The nose-wheel door of a drone is turned by a small gear motor that lies on the door's hinge line. This part hangs the motor from the equipment deck above.

From the hinge line:
- The motor is a plain cylinder, 12 mm across and 38 mm long, centred on the line.
- The deck's flat underside is 90.5 mm higher. It is aluminium, 3 mm thick, and is free to be drilled from 15 to 50 mm to the right of the line.
- The inside of the fuselage's skin passes 8.7 mm below.

Loads are 0.8 N m of motor torque and 15 N sideways from air on the open door. Spray from the wheel reaches the place. Its fixings must be reached from above, without loose nuts below. One per aircraft, 24 a year.

This is a long arm with light loads, and 24 a year do not justify a mould or a welded bracket. Filament-printed ASA stands wet and heat, and takes tapping screws directly.

The part is one outline, 14 mm thick. It prints lying flat, so the strands run along the arm and the bending does not pull layers apart. A ring with a 12.2 mm bore holds the motor, which is glued in. Its radius of 7.4 mm leaves just over 1 mm to the skin. From there the arm widens to a head 32 mm long under the deck.

Two 2.2 mm pilot holes, 22 and 42 mm to the side, take 2.9 mm tapping screws from above, so no nuts are needed. At the deck the moment is 0.8 + 15 × 0.09 = 2.2 N m. Over 20 mm between screws that is about 110 N of pull, on some 6 mm of thread.

The part in build123d (millimetres):

```python
"""Nose door actuator bracket."""

from functools import cache
from build123d import *

DECK_Z = 342
NOSE_DOOR = (524, 890)
NOSE_DOOR_AXIS = (-27, 251.5)


def grid(xs, ys):
    return [(x, y) for x in xs for y in ys]


def rod(at, along, d, length):
    return Solid.make_cylinder(d / 2, length, Plane(at, z_dir=along))


def holes(points, d):
    """Round holes in the sketch that is open."""
    with Locations(*points):
        Circle(d / 2, mode=Mode.SUBTRACT)


NOSE_BRACKETS = (NOSE_DOOR[0] - 24, NOSE_DOOR[1] + 8)  # x of the door's actuator and of its pin


def bracket_screws():
    return grid(NOSE_BRACKETS, (NOSE_DOOR_AXIS[0] - 22, NOSE_DOOR_AXIS[0] - 42))


@cache
def make_nose_door_bracket(driven):
    """Hangs from the deck and holds the door's actuator or its pin. X runs to the aircraft's left and Y up, from the hinge line."""
    ys, top = [y - NOSE_DOOR_AXIS[0] for x, y in bracket_screws()[:2]], DECK_Z - NOSE_DOOR_AXIS[1]
    with BuildPart() as bracket:
        with BuildSketch():
            Circle(7.4)
            Polygon((-6.8, -2.5), (5, 3), (ys[0] + 6, top - 12), (ys[0] + 6, top), (ys[1] - 6, top), (ys[1] - 6, top - 12), align=None)
            holes([(0, 0)], 12.2 if driven else 4.1)
        extrude(amount=7, both=True)
        add([rod((y, top, 0), (0, -1, 0), 2.2, 10) for y in ys], mode=Mode.SUBTRACT)
    return bracket.part


result = make_nose_door_bracket(True)
```
